Eight magnets need a carrier that also closes their magnetic circuit. Depths are in mm from the motor's mounting face.
- Magnets: 4 thick, 26 g, rear faces at 27.5; each is a 42° sector, 120 outside and 70 inside, skewed 18°, corners 2.5. The gap field is 0.78 T, and the stator pulls them rearward with 1.7 kN in all.
- Shaft: pilot 31 across, 23 to 29; flange face at 29 behind the disc; three M5 screws from behind on circle 40 from 60°; a 4 mm dowel at 0°.
- In front: a fixed boss 58 across, ending at 23, and a fixed face at 14 round it.
- Behind: pole shoes from 28.5, outside radius 35; coils from 30.5.
- Around: a bore of 135.

Torque peaks at 13.5 N m, speed is 3,000 rpm. Make 2,000 a year.

The carrier has to conduct flux, so it is mild steel S235, turned from bar, with the pockets and holes milled and then zinc-plated.

Half of each pole's flux, 0.78 T × 870 mm² / 2, passes through 8 mm of iron between radii 30 and 62 mm. That is 1.3 T, which mild steel carries easily.

A 60 mm recess lets the disc reach forward round the fixed boss, with 1 mm clear all round. The hub behind it is 5 mm thick and 67 mm across, 1.5 mm inside the pole shoes. It rests on the shaft's flange, so the pull seats it.

Pockets 1.5 mm deep place the magnets with 0.1 mm for glue. At 3,000 rpm each magnet pulls outward with about 120 N, and the pocket's outer edge holds it if the glue lets go. The pilot centres the disc, so the dowel's hole is a radial slot, 4.03 mm wide, that locates only in rotation.

The model, in CadQuery:

```python
"""Rotor disc. The magnets' back iron, dished round the front bearing; a pocket places each magnet, and holds it against flying out."""

import math
import cadquery as cq

FLOOR_Z = 58
BEARING_W = 15
FRONT_BEARING_Z = 8
PILOT_D = 31
HUB_PCD = 40
HUB_SCREW = 5
DOWEL_SLOT_W, DOWEL_SLOT_L = 4.03, 4.8  # the pilot centres the disc, so the dowel has radial play
ACTIVE_OD, ACTIVE_ID, AIR_GAP = 120, 70, 1
POLES, MAGNET_T, MAGNET_ARC, MAGNET_SKEW, MAGNET_CORNER = 8, 4, 42, 18, 2.5  # arc and skew keep the cogging low
DISC_D, DISC_T, LIP_H = 124, 8, 1.5  # the lip is the depth of the magnets' pockets
HUB_D, HUB_T, RECESS_D = 67, 5, 60
TOOTH_H = 22
LAMINATIONS = 15
LAMINATION_T = 0.5
BOND = 0.1  # a glue line
LEAD_IN = 0.5
EDGE = 0.3
YOKE_Z = FLOOR_Z - LAMINATIONS * LAMINATION_T
SHOE_Z = YOKE_Z - TOOTH_H
MAGNET_Z = SHOE_Z - AIR_GAP - MAGNET_T
DISC_Z = MAGNET_Z - DISC_T
PILOT_Z = FRONT_BEARING_Z + BEARING_W
HUB_Z = PILOT_Z + 1
COLLAR_Z = HUB_Z + HUB_T


def sin(angle):
    return math.sin(math.radians(angle))


def cos(angle):
    return math.cos(math.radians(angle))


def polar(radius, angle):
    return radius * cos(angle), radius * sin(angle)


def circle_of(diameter, count, start=0):
    return [polar(diameter / 2, start + 360 * k / count) for k in range(count)]


HUB_HOLES = circle_of(HUB_PCD, 3, 60)
DOWEL_HOLE = (HUB_PCD / 2, 0)


def disc_profile():
    """(radius, z) runs of the rotor disc: recess and rim from the front, hub and bore's mouth from the rear."""
    bore, recess, rim, hub, c = PILOT_D / 2, RECESS_D / 2, DISC_D / 2, HUB_D / 2, LEAD_IN
    return (
        [(recess + c, DISC_Z), (recess, DISC_Z + c), (recess, HUB_Z), (bore, HUB_Z)],
        [(rim - c, DISC_Z), (rim, DISC_Z + c), (rim, MAGNET_Z + LIP_H)],
        [(hub - c, COLLAR_Z), (hub, COLLAR_Z - c), (hub, MAGNET_Z + LIP_H)],
        [(bore + 2 * EDGE, COLLAR_Z), (bore, COLLAR_Z - 2 * EDGE)])


def magnet_outline(more=0.0):
    """A skewed sector with round corners, or what lies that much outside it."""
    inner, outer, half, skew = ACTIVE_ID / 2, ACTIVE_OD / 2, MAGNET_ARC / 2, MAGNET_SKEW / 2

    def side(k):
        """The inner and outer corner on one side, k = -1 or 1."""
        (x0, y0), (x1, y1) = polar(inner, k * half - skew), polar(outer, k * half + skew)
        length = math.hypot(x1 - x0, y1 - y0)
        ux, uy = (x1 - x0) / length, (y1 - y0) / length
        nx, ny = -k * uy, k * ux
        h = x0 * nx + y0 * ny + more  # the side's distance from the axis
        along = [math.sqrt(r**2 - h**2) for r in (inner - more, outer + more)]
        return [(h * nx + t * ux, h * ny + t * uy) for t in along]

    (inner_start, outer_start), (inner_end, outer_end) = side(-1), side(1)
    sector = (
        cq.Workplane("XY")
        .moveTo(*outer_start)
        .threePointArc(polar(outer + more, skew), outer_end)
        .lineTo(*inner_end)
        .threePointArc(polar(inner - more, -skew), inner_start)
        .close()
    )
    return cq.Sketch().face(sector.val()).vertices().fillet(MAGNET_CORNER + more).reset()


recess, rim, hub, mouth = disc_profile()
disc = (
    cq.Workplane("XZ")
    .polyline(recess[::-1] + rim + hub[::-1] + mouth)
    .close()
    .revolve(360, (0, 0, 0), (0, 1, 0))
)

pocket = cq.Workplane("XY", origin=(0, 0, MAGNET_Z)).placeSketch(magnet_outline(BOND)).extrude(LIP_H)
for k in range(POLES):
    disc = disc.cut(pocket.rotate((0, 0, 0), (0, 0, 1), 360 * k / POLES))

screws = (
    cq.Workplane("XY", origin=(0, 0, HUB_Z))
    .pushPoints(HUB_HOLES)
    .circle(HUB_SCREW / 2)
    .extrude(HUB_T)
)
dowel = (
    cq.Workplane("XY", origin=(0, 0, HUB_Z))
    .center(*DOWEL_HOLE)
    .slot2D(DOWEL_SLOT_L, DOWEL_SLOT_W)
    .extrude(HUB_T)
)

result = disc.cut(screws).cut(dowel)
```
